A toy's light ring turns freely one way, and a pawl must stop it when it turns back. Zero is the axis of the ring's gear, seen with forward anticlockwise.

The gear carries two round pins, 2.4 mm across, on a radius of 5.6 mm and 90 deg apart. Going forward at 500 rpm they must pass. Going backward, a pin has to be stopped with its centre at 199 to 200 deg, anticlockwise from +x. A child's push of 5 N on the ring's rim, at 80 mm, puts 71 N on it there.

The pawl turns on a 3.4 mm pillar at (-8.6, 5.9). A fixed rib with its top at y = 4.0, from x = -13.6 to -10.9, can serve as its rest. A light spring, 1.9 mm outside and 1.58 mm inside, pushes along +x at y = 1.85 and ends at x = -7.7. The room is 2.5 mm deep. It is greased and closed. 100,000 a year.

The 71 N must go into the pillar and not into the spring. So the pawl is a short strut, and its end face meets the pin nearly square to the line to the pivot. The push passes only 0.5 mm beside the pivot. That turns the pawl the safe way: its tail presses on the rib with about 71 × 0.5 / 3.5 = 10 N.

Going forward, the pins run against the sloping flank instead and lift the pawl against its spring.

It is moulded in acetal, which slides well on the pins and the pillar. At 1.9 mm thick it has play in the 2.5 mm room. Between its rounded corners the end face is 1.3 mm wide: 71 / (1.3 × 1.9) = 29 MPa on average, and more along the pin's line of contact. The eye is 5.4 mm across with a 3.5 mm bore, which leaves 0.05 mm round the pillar. The end face meets the pin at 199.8 deg with the eye centred. A backward push takes up the play, which is 0.5 deg at a radius of 5.6 mm, and the pin stops at about 199.3 deg. A 3.6 mm bore would leave 0.1 mm, or 1 deg, which is all that the need allows; with the end face 0.07 mm nearer the pivot as well, the pin would stop at about 198 deg, 1 deg too far. A 1.1 mm nib on the back centres the spring.

The model, in build123d:

```python
"""Pawl. Going forward the pins lift its flank; going backward they meet its end, which points at the pivot. The pawl is drawn from its pivot; only PAWL_PIVOT and SPRING_Y are measured from the gear's axis."""

from build123d import *

PAWL_THICK = 1.9
PAWL_PIVOT = (-8.6, 5.9)
PILLAR_D = 3.4
PAWL_EYE_D = 5.4
PAWL_BACK, PAWL_TAIL = 0.9, (-3.7, -1.9)  # the face under its spring, and the corner that bears on the case
PAWL_LINE = [(2.5, 0.6), (4.12, -6.24), (2.62, -6.78), (PAWL_BACK, -5.3), (PAWL_BACK, PAWL_TAIL[1]), PAWL_TAIL, (PAWL_TAIL[0], -0.4), (-1.6, 1.9)]
SPRING_Y = 1.85


def flat(points, corner=0):
    """A face from its corners, rounded if asked."""
    face = Face(Wire.make_polygon([Vector(*p) for p in points]))
    return face.fillet_2d(corner, face.vertices()) if corner else face


def rod(start, end, d):
    way = Vector(end) - Vector(start)
    return Solid.make_cylinder(d / 2, way.length, Plane(start, z_dir=way))


nib_y = SPRING_Y - PAWL_PIVOT[1]
with BuildPart() as pawl:
    with BuildSketch():
        add(flat(PAWL_LINE, 0.2))
        Circle(PAWL_EYE_D / 2)
        Circle(PILLAR_D / 2 + 0.05, mode=Mode.SUBTRACT)  # a close fit, since a backward push takes up the play
    extrude(amount=PAWL_THICK)
    add(rod((PAWL_BACK + 0.1, nib_y, PAWL_THICK / 2), (PAWL_BACK - 1, nib_y, PAWL_THICK / 2), 1.1))  # centres the spring

result = pawl.part
```
